- At each end of a linear axis's carriage, holds a felt wiper on the steel dust strip and carries the end cover. 800 a year, two per axis.
- Datum: x outward from the table's end, z up from the body's top.
- Table: channel 72 mm wide, open below, with a lid at z 18.5. M3 screws come through one wall at x -23 and -6, z 13.5, and reach 9.5 mm in. They come from the left at one end of the carriage, from the right at the other.
- End cover: two bosses end at z 12, at x 5, y ±22, for 2.9 mm screws from below. Inside, its front wall is at x 27.5; its roof falls at 30° from x 3.3, z 19.5.
- Strip: 66 mm wide. Its top is at z 0.3 beyond x 25, 1.3 at x 11 and 7.9 at x -27.
- Felt: 66.5 x 3.5 x 3 mm.
- Passes over the strip at 3 m/s, in cardboard dust.

Three jobs set the profile, which steps down from the table to the strip.

**Tongue.** It is 9.5 mm thick, goes 27 mm into the channel and lies up against the lid. At 71.7 mm wide it slides in, and the screws draw it to one wall. Both sides are tapped, so one piece fits either end of the carriage.

**Shelf.** It is 3 mm thick, with two 3.4 mm holes for the cover's screws.

**Shoe.** It runs 0.7 mm above the flat strip. A groove 2 mm deep grips the felt and lets it stand out 1 mm, so the strip squeezes it by 0.3 mm. Toward the table the shoe's underside rises 2 mm. If it stayed level, it would press on the strip at x 11, where the strip is already bending up.

Acetal won't score the strip if they touch at 3 m/s. The profile is milled from plate, with the shoe cut while the stock under the tongue still stiffens it.

The model, in FreeCAD:

```python
"""Deflector. A tongue in the carriage's channel, a shelf for the end cover, and a shoe whose felt lays the strip down; x = 0 is the table's end, and z = 0 is the body's underside, 100 mm below its top."""

import FreeCAD as App
import Part
from FreeCAD import Vector

PITCH = {3: 0.5, 4: 0.7, 5: 0.8, 6: 1}
CLEAR = {3: 3.4, 4: 4.5, 5: 5.5, 6: 6.6}
STRIP_WIDTH = 66
CHANNEL_WIDTH = 72
TOP_COVER_H = 120
TOP_COVER_THICK = 1.5
TOP_COVER_UNDER_H = TOP_COVER_H - TOP_COVER_THICK
END_COVER_LENGTH = 30
END_COVER_WALL = 2.5
BOSS_X = 5
BOSS_YS = (-22, 22)
BOSS_H = 112
TONGUE_LENGTH, TONGUE_H, TONGUE_PLAY = 27, (109, TOP_COVER_UNDER_H), 0.3  # the deflector's tongue is set up against the top cover
TONGUE_SCREW_XS = (-23, -6)
TONGUE_SCREW_H = 113.5
SHELF_X, RISER_XS, SHOE_HEEL = 1, (11, 15), 20  # from the table's end
SHOE_H, SHOE_THICK, SHOE_RAMP, SHOE_TOE = 101, 4, 2, 1
WIPER_X = 23
WIPER_WIDTH = 3
WIPER_SUNK = 2


def bore(shape, places, way, d, depth):
    """Holes in a face that looks that way."""
    for place in places:
        shape = shape.cut(Part.makeCylinder(d / 2, depth, place, way * -1))
    return shape


def drill(shape, places, way, d, depth):
    """Blind holes that end in the drill's point."""
    shape = bore(shape, places, way, d, depth)
    for place in places:
        shape = shape.cut(Part.makeCone(d / 2, 0, 0.3 * d, place - way * depth, way * -1))
    return shape


def tap(shape, places, way, m, depth):
    """Blind threads, drilled three pitches deeper."""
    shape = drill(shape, places, way, m - PITCH[m], depth + 3 * PITCH[m])
    return bore(shape, places, way, m, depth)


low, high = TONGUE_H
(back, front), toe, step, top = RISER_XS, END_COVER_LENGTH - END_COVER_WALL - 0.5, SHOE_H + SHOE_RAMP, SHOE_H + SHOE_THICK
half = (CHANNEL_WIDTH - TONGUE_PLAY) / 2

profile = [(-TONGUE_LENGTH, low), (back, low), (back, step), (SHOE_HEEL - SHOE_RAMP, step), (SHOE_HEEL, SHOE_H), (toe - SHOE_TOE, SHOE_H), (toe, SHOE_H + SHOE_TOE),
           (toe, top), (front, top), (front, BOSS_H), (SHELF_X, BOSS_H), (SHELF_X, high), (-TONGUE_LENGTH, high)]
points = [Vector(x, -half, z) for x, z in profile]
deflector = Part.Face(Part.makePolygon(points + points[:1])).extrude(Vector(0, 2 * half, 0))

r = WIPER_WIDTH / 2
end = STRIP_WIDTH / 2 - r
a, b = Vector(WIPER_X + r, -end, SHOE_H), Vector(WIPER_X + r, end, SHOE_H)
c, d = Vector(WIPER_X - r, end, SHOE_H), Vector(WIPER_X - r, -end, SHOE_H)
slot = Part.Wire([
    Part.LineSegment(a, b).toShape(),
    Part.Arc(b, Vector(WIPER_X, end + r, SHOE_H), c).toShape(),
    Part.LineSegment(c, d).toShape(),
    Part.Arc(d, Vector(WIPER_X, -end - r, SHOE_H), a).toShape(),
])
deflector = deflector.cut(Part.Face(slot).extrude(Vector(0, 0, WIPER_SUNK)))

deflector = bore(deflector, [Vector(BOSS_X, y, BOSS_H) for y in BOSS_YS], Vector(0, 0, 1), CLEAR[3], BOSS_H - low)
# Screws draw it to the wall of the channel that they come through; both sides are tapped, so that one piece serves either end.
for s in (-1, 1):
    deflector = tap(deflector, [Vector(x, s * half, TONGUE_SCREW_H) for x in TONGUE_SCREW_XS], Vector(0, s, 0), 3, 11)

result = deflector.removeSplitter()
Part.show(result)
```
